- Cross-piece at each end of the bar from which a patient's harness hangs over a treadmill; 240 a year.
- Main bar: stainless, 25 mm square, lying on top of the cross-piece and welded to it at its middle.
- Two bought snap hooks hang from it, 76 mm either side of the middle. Their M6 studs are 22 mm long and point up; each is locked by a nut 5.2 mm high on top.
- The patient weighs up to 135 kg, 1325 N over four hooks. If the harness hangs crooked, two diagonal hooks carry everything, 663 N each.
- It swings near heads and hands, and is disinfected often.

The piece is a short beam, held in the middle and loaded near its ends. A sawn length of 304 flat bar does that, welds to the main bar and needs no coating that disinfectant could lift.

The studs limit the height: 22 less 5.2 for the nut leaves 16.8 mm. So the bar is 15 mm high, which lets the thread show above the nut. The width is 25 mm, like the main bar.

With one hook carrying 663 N, the lever to the edge of the weld is 76 − 12.5 = 63.5 mm. That makes 42 N m on about 890 mm³, or 47 MPa, under a quarter of the yield strength.

Each M6 hole is tapped right through, so the stud is held by the bar and by its nut. The bar runs 22 mm past each hole, 196 mm in all. Its long edges have a 3 mm radius for the hands that reach for the hooks. The saw leaves the edges round the two ends sharp, and these ends swing near heads, so they are ground to a 3 mm radius too.

CAD program (FreeCAD, mm):

```python
"""Spreader end."""

import FreeCAD as App
import Part
from FreeCAD import Vector

HOOK_X = 76
BAR_W = 25
BAR_T = 15

length = 2 * (HOOK_X + 22)
bar = Part.makeBox(length, BAR_W, BAR_T, Vector(-length / 2, -BAR_W / 2, -BAR_T))
bar = bar.makeFillet(3, bar.Edges)  # round the sawn ends too, which swing near heads
holes = [Part.makeCylinder(6 / 2, BAR_T, Vector(x, 0, -BAR_T)) for x in (-HOOK_X, HOOK_X)]

result = bar.cut(holes)
Part.show(result)
```
